An air lock valve has two identical check spools that trap up to 7 bar in a chuck's cylinder. Each moves in a 12 mm bore, 8 mm long, between a flat seat with a 4 mm hole and a stop at least 7.5 mm across, and must open by 1.2 mm. Air comes through the hole and has to get past the spool, to the far end or to side holes. A spring 6 mm in diameter, which gives 0.7 N at 5.7 mm length, pushes from the stop. A 2 mm pin pushes the nose open with up to 108 N. The seal is a 4 by 1.5 mm O-ring, which the rush of air must not pull out. The air is oiled. 600 spools a year.

The danger is losing the O-ring at the moment of opening, so it is held captive. A thin rim, 0.5 mm thick, is rolled over it until the groove's mouth is 1.25 mm wide, less than the 1.5 mm cord. Stainless 304 is ductile enough for this and does not rust.

The O-ring stands 0.25 mm proud. The rim then meets the flat seat after a sixth of squeeze, so pressure cannot crush the ring further.

The spool is 11.9 mm across and 6.8 mm long, which leaves the 1.2 mm of lift. Two flats, 9.5 mm apart, let the air past while the round parts guide. A 6.5 mm cup, ending 2.3 mm from the nose, gives the spring its 5.7 mm between cup floor and stop, and still leaves a rim that meets the stop.

Nose, groove, guide and flats are cut on a stub, which is then faced off.

The part in build123d (millimetres):

```python
"""Valve spool. z = 0 is its nose. The rolled rim holds the O-ring in a groove whose mouth is 1.25 wide, less than the cord,
and stops on the flat seat when the O-ring is squeezed by a sixth. The air passes its two flats."""

from math import radians, tan
from build123d import *

EDGE, FINE_EDGE = 0.5, 0.2                   # chamfer at the guide's nose end; at its far end and the cup's mouth
LOOSE = 0.1
DRILL_POINT = 140
CHAMBER_D = 12
CHAMBER_H = 8
LIFT = 1.2
SPOOL_BOSS_D = 4.1
SPOOL_GROOVE_D = 7.8
SPOOL_GROOVE_DEEP = 1.25
SPOOL_RIM_T, SPOOL_MOUTH_D, SPOOL_LIP = 0.5, 6.6, 0.1                # the rim is rolled over the O-ring, down to this mouth
SPOOL_FLATS, SPOOL_CUP_D, SPOOL_CUP_Z = 9.5, 6.5, 2.3


def section(points, plane=Plane.XZ):
    with BuildSketch(plane) as sketch:
        Polygon(*points, align=None)
    return sketch.sketch


def turned(outside, inside=()):
    """Revolves an outside and a bore, both as (radius, height) from the lower end up."""
    inside = inside or [(0, outside[0][1]), (0, outside[-1][1])]
    revolve(section([*outside, *reversed(inside)]), Axis.Z)


def point_of(d):
    return d / 2 / tan(radians(DRILL_POINT / 2))


def stepped(*steps, mouth=0, point=False):
    """A hole downward from z = 0, as (diameter, depth) for each step; mouth is its chamfer."""
    outline, top = [(0, 0)] + [(steps[0][0] / 2 + mouth, 0)] * bool(mouth), mouth
    for d, depth in steps:
        outline += [(d / 2, -top), (d / 2, -depth)]
        top = depth
    with BuildPart() as hole:
        revolve(section([*outline, (0, -top - point * point_of(steps[-1][0]))]), Axis.Z)
    return hole.part


def drill(*steps, mouth=0, point=True):
    add(stepped(*steps, mouth=mouth, point=point), mode=Mode.SUBTRACT)


SLIDER_R, SPOOL_LENGTH = (CHAMBER_D - LOOSE) / 2, CHAMBER_H - LIFT
SPOOL_RIM_R = SPOOL_GROOVE_D / 2 + SPOOL_RIM_T
SPOOL_OUTSIDE = [(SPOOL_RIM_R, SPOOL_GROOVE_DEEP), (SLIDER_R - EDGE, SPOOL_GROOVE_DEEP), (SLIDER_R, SPOOL_GROOVE_DEEP + EDGE),
                 (SLIDER_R, SPOOL_LENGTH - FINE_EDGE), (SLIDER_R - FINE_EDGE, SPOOL_LENGTH)]
ROLLED_RIM = [(SPOOL_GROOVE_D / 2, SPOOL_GROOVE_DEEP), (SPOOL_GROOVE_D / 2, SPOOL_LIP + (SPOOL_GROOVE_D - SPOOL_MOUTH_D) / 2),
              (SPOOL_MOUTH_D / 2, SPOOL_LIP), (SPOOL_MOUTH_D / 2, 0), (SPOOL_GROOVE_D / 2, 0), (SPOOL_RIM_R, SPOOL_RIM_T)]
rim = ROLLED_RIM

with BuildPart() as spool:
    turned([(SPOOL_BOSS_D / 2, 0), (SPOOL_BOSS_D / 2, SPOOL_GROOVE_DEEP), *rim, *SPOOL_OUTSIDE])
    with Locations((0, 0, SPOOL_LENGTH)):
        drill((SPOOL_CUP_D, SPOOL_LENGTH - SPOOL_CUP_Z), mouth=FINE_EDGE, point=False)
    Box(SPOOL_FLATS, CHAMBER_D, 2 * SPOOL_LENGTH, mode=Mode.INTERSECT)

result = spool.part
```
